This is the upright of a bench stand for a robotic hand, ten a year. All heights are from the base plate's top.

It stands in a shoe with a 20.3 mm square socket, 80 mm high, and one M5 screw comes up through the base, 10 mm into its foot. Near the top a horizontal 20 x 20 mm beam butts against one side, its axis at 394 mm. The beam has an M5 thread in its end, and the joint is drawn together by an M5 x 25 cap screw (8.5 mm head) from the post's far side. A bracket's wall lies on that side, so the head may not stand out. The top ends flush with the beam.

M4 fixings are needed in front at 20, 65, 214, 249, 284, 356, 375 and 394 mm, and behind at 299, 318, 375 and 394 mm. The beam brings in 44 N m, at worst 72.

Twelve M4 fixings on two faces would be a lot of tapping in a solid bar. A 20 x 20 profile with a slot in each face takes them all with bought nuts, and leaves the other slots free for the lab's own fittings. I saw it to 404 mm, flush with the beam's top.

In the plain section 72 N m gives 72,000 x 10 / 7,100 = 101 MPa, which 6063-T6 bears.

For the tie I drill 5.5 mm right through at 394 mm, and open the far side to 8.8 mm, 6.1 mm deep. That is the depth of the slot, so the head seats on the solid core and not on the thin lips, and its 5 mm stay below the surface. From there 13.9 mm lie before the beam, and the 25 mm screw still has 11 mm of thread in it.

The foot's core hole is tapped M5, 14 mm deep, for the base screw's 10.

CAD program (build123d, mm):

```python
"""Post."""

import math
from build123d import *

CLEAR = {2: 2.4, 3: 3.4, 4: 4.5, 5: 5.5, 6: 6.6}
PROFILE, SLOT, SLOT_LIP, SLOT_WIDE, SLOT_DEEP, CORE_HOLE = 20, 6.2, 1.6, 11, 6.1, 4.2  # 20 x 20, slot 6
BEAM_Z = 410
CORE_THREAD = 14
TIE_SINK = 8.8
FOOT_HIGH = 16
DECK = FOOT_HIGH
FLIP = Rot(180, 0, 0)


def sin(degrees):
    return math.sin(math.radians(degrees))


def cos(degrees):
    return math.cos(math.radians(degrees))


def point(at, *p):
    return (at * Pos(*p)).position


def way(at, *p):
    return (point(at, *p) - at.position).normalized()


def turned(at, profile, mode=Mode.ADD):
    """A polygon of (radius, z), turned about z."""
    face = Face(Wire.make_polygon([point(at, r, 0, z) for r, z in profile]))
    revolve(face, Axis(at.position, way(at, 0, 0, 1)), mode=mode)


def bore(at, d, depth, lead=0, above=0, pointed=False):
    """A hole down from at, with a lead-in; above: how far its mouth is cleared. Its bottom is flat, or a drill's point."""
    mouth = [(d / 2 + lead, above)] * bool(above) + [(d / 2 + lead, 0)] + [(d / 2, -lead)] * bool(lead)
    turned(at, [(0, above), *mouth, (d / 2, -depth), (0, -depth - 0.3 * d * pointed)], Mode.SUBTRACT)


def profile_outline():
    """One T-slot in each face."""
    half, lip = PROFILE / 2, PROFILE / 2 - SLOT_LIP
    floor, web = half - SLOT_DEEP, 1.06
    side = [(half - 1, -half), (half, 1 - half), (half, -SLOT / 2), (lip, -SLOT / 2), (lip, -SLOT_WIDE / 2), (SLOT_WIDE / 2 + web, -SLOT_WIDE / 2), (floor, web - floor),
            (floor, floor - web), (SLOT_WIDE / 2 + web, SLOT_WIDE / 2), (lip, SLOT_WIDE / 2), (lip, SLOT / 2), (half, SLOT / 2)]
    return [(round(x * cos(a) - y * sin(a), 2), round(x * sin(a) + y * cos(a), 2)) for a in range(0, 360, 90) for x, y in side]


POST_LENGTH = BEAM_Z + PROFILE / 2 - DECK


def profile(length):
    with BuildSketch() as shape:
        Polygon(*profile_outline(), align=None)
        Circle(CORE_HOLE / 2, mode=Mode.SUBTRACT)
    extrude(shape.sketch, length, dir=(0, 0, 1))


with BuildPart() as post:
    profile(POST_LENGTH)
    bore(FLIP, 5, CORE_THREAD)
    outside = Pos(-PROFILE / 2, 0, POST_LENGTH - PROFILE / 2) * Rot(0, -90, 0)
    bore(outside, TIE_SINK, SLOT_DEEP)
    bore(outside, CLEAR[5], PROFILE)

result = post.part
```
